Laboratory users lift the cell holder off for cleaning. Its base must bring it back within 0.1 mm, every time.

Datum: a point under the beam; x along the beam, y across, heights from the ball centres, in mm. Three studs with 6 mm balls stand at (-25, 49.5), (27, 49.5) and (13, -68.5). Their tops are flats 3 across, 2.6 up. M5 thumb screws at (12.5, -61.5) and (3, 47) pull down with 300 N each; their 13 mm necks bear at 6 up, and their knobs are 19 across.

Below lies a spill tray, floor 7 down. Its collars, 9.7 across, surround studs and screws and reach up to 2 down; the front stud and screw share one. The tray leaves 110 by 160 free.

On top, at 7.5 up, sits a plate of 67 x 43 centred at (3, 0), with M2.5 screws at (-26, 0) and (31.5, ±17). Spills arriving near (-2.5, 0) must pass through. 1,000 yearly.

Three balls can fix a body with very little play if each seat removes different freedoms. The first gets a 90° cone, which fixes position. The second gets a slot 6.05 mm wide, pointing at the cone, which stops rotation; its 0.05 mm of play over 52 mm moves the cell by at most 0.06 mm. The third gets a plain flat. Slot floor and flat bear on the studs' flat tops. The front stud takes the most: the screws pull 111 and 46.5 mm from the rear studs' line, the stud stands 118 mm from it, so it bears 300 N x (111 + 46.5) / 118 = 400 N, and 400 N / 7.1 mm² = 56 MPa.

The plate is 87 x 133 mm and 11 mm thick, cast in A356 with 2° of draft. Underneath it is cored to a 5 mm top between solid ends, which carry seats and screws. Bays 11 mm wide clear the tray's collars.

Milling takes the underside and the seats from below, and from above the spot faces for the screws and a land 0.5 mm proud for the plate. Black paint covers the rest. A 10 mm hole drains spills.

CAD program (OpenSCAD, mm):

```openscad
// Holder base. A cone, a slot and a flat take the three ball studs, each in a bay over the tray's collar.
// x and y are the brief's; z = 0 is the base's underside, 4 below the ball centres.
// Only pad_z, the studs' foot, and base_z, the underside, are heights in the instrument.

$fn = 96;

eps = 0.01;
stock = 1.2;  // on the machined faces of the castings
pad_z = 29.5;
thumb_screws = [[12.5, -61.5], [3, 47]];
studs = [[-25, 49.5], [27, 49.5], [13, -68.5]];  // both thumb screws pull inside their triangle
stud_d = 6;
ball_h = 12.5;
ball_flat = 3;
stud_h = ball_h + sqrt(pow(stud_d, 2) - pow(ball_flat, 2)) / 2;
base_z = 38;
base_t = 11;
base_size = [87, 133];
base_at = [2, -9.5];
base_r = 12;
base_wall = 5;
base_draft = 2;
land_h = 0.5;
bay_d = 11;
bay_h = 3.3;
slot_l = 2;
slot_w = stud_d + 0.05;
well_drain = 10;
pilot_d = 3;
pilot_h = 8.5;  // under the cone's point
flat_seat = pad_z + stud_h - base_z;
apex = pad_z + ball_h + stud_d / 2 / sin(45) - base_z;
foot_size = [67, 43];
foot_x = 3;
foot_r = 4;
foot_screws = [[-26, 0], [31.5, -17], [31.5, 17]];
stir_x = -2.5;
knob_d = 19;
knob_seat = 10;

// A rounded block that hangs from its top face at z = 0 and widens downwards.
// size and r are those of the top face, before its edge is rounded by root.
module drafted(size, r, h, angle, root = 0) {
    inset = root / tan(45 + angle / 2);
    steps = 24;
    edge = root > 0
        ? [for (i = [0 : steps])
            let (a = angle + (90 - angle) * i / steps)
            [r - inset + root * cos(a), -root + root * sin(a)]]
        : [[r, 0]];
    hull()
        for (x = [-1, 1], y = [-1, 1])
            translate([x * (size[0] / 2 - r), y * (size[1] / 2 - r), 0])
                rotate_extrude()
                    polygon(concat([[0, 0], [0, -h], [r + h * tan(angle), -h]], edge));
}

module rod(places, d, length) {
    for (p = places)
        translate(p) cylinder(d = d, h = length);
}

// Round the front stud and the thumb screw behind it.
module front_seat(d) {
    hull()
        for (p = [studs[2], thumb_screws[0]])
            translate(p) circle(d = d);
}

module seats(d) {
    front_seat(d);
    for (p = [studs[0], studs[1], thumb_screws[1]])
        translate(p) circle(d = d);
}

module base_hollow() {
    x0 = base_at[0] - base_size[0] / 2 + base_wall + 0.5;
    x1 = base_at[0] + base_size[0] / 2 - base_wall - 0.5;
    y0 = thumb_screws[0][1] + 10;
    y1 = thumb_screws[1][1] - 10;
    translate([(x0 + x1) / 2, (y0 + y1) / 2, base_t - base_wall])
        drafted([x1 - x0, y1 - y0], 6, base_t, 3, 3);
}

module base_casting() {
    base_in = (base_t + stock) * tan(base_draft);
    land_in = land_h * tan(base_draft);
    difference() {
        union() {
            translate([base_at[0], base_at[1], base_t])
                drafted([base_size[0] - 2 * base_in, base_size[1] - 2 * base_in],
                        base_r - base_in, base_t, base_draft, 2);
            translate([foot_x, 0, base_t + land_h])
                drafted([foot_size[0] - 0.5 - 2 * land_in, foot_size[1] - 0.5 - 2 * land_in],
                        foot_r - land_in, land_h + eps, base_draft);
        }
        base_hollow();
    }
}

difference() {
    base_casting();

    translate([0, 0, -eps]) linear_extrude(bay_h + eps) seats(bay_d);

    // cone
    translate([studs[0][0], studs[0][1], bay_h - eps])
        cylinder(r1 = apex - bay_h + eps, r2 = 0, h = apex - bay_h + eps);

    // flat and slot
    translate([0, 0, -eps]) linear_extrude(flat_seat + eps) {
        front_seat(bay_d);
        translate(studs[1])
            hull()
                for (x = [-1, 1])
                    translate([x * slot_l / 2, 0]) circle(d = slot_w);
    }

    translate([0, 0, -eps]) {
        rod([studs[0]], pilot_d, pilot_h + eps);
        rod(thumb_screws, 6, base_t + eps);
        rod(foot_screws, 2.5, base_t + land_h + 2 * eps);
        rod([[stir_x, 0]], well_drain, base_t + land_h + 2 * eps);
    }
    translate([0, 0, knob_seat]) rod(thumb_screws, knob_d - 1, 2);
}
```
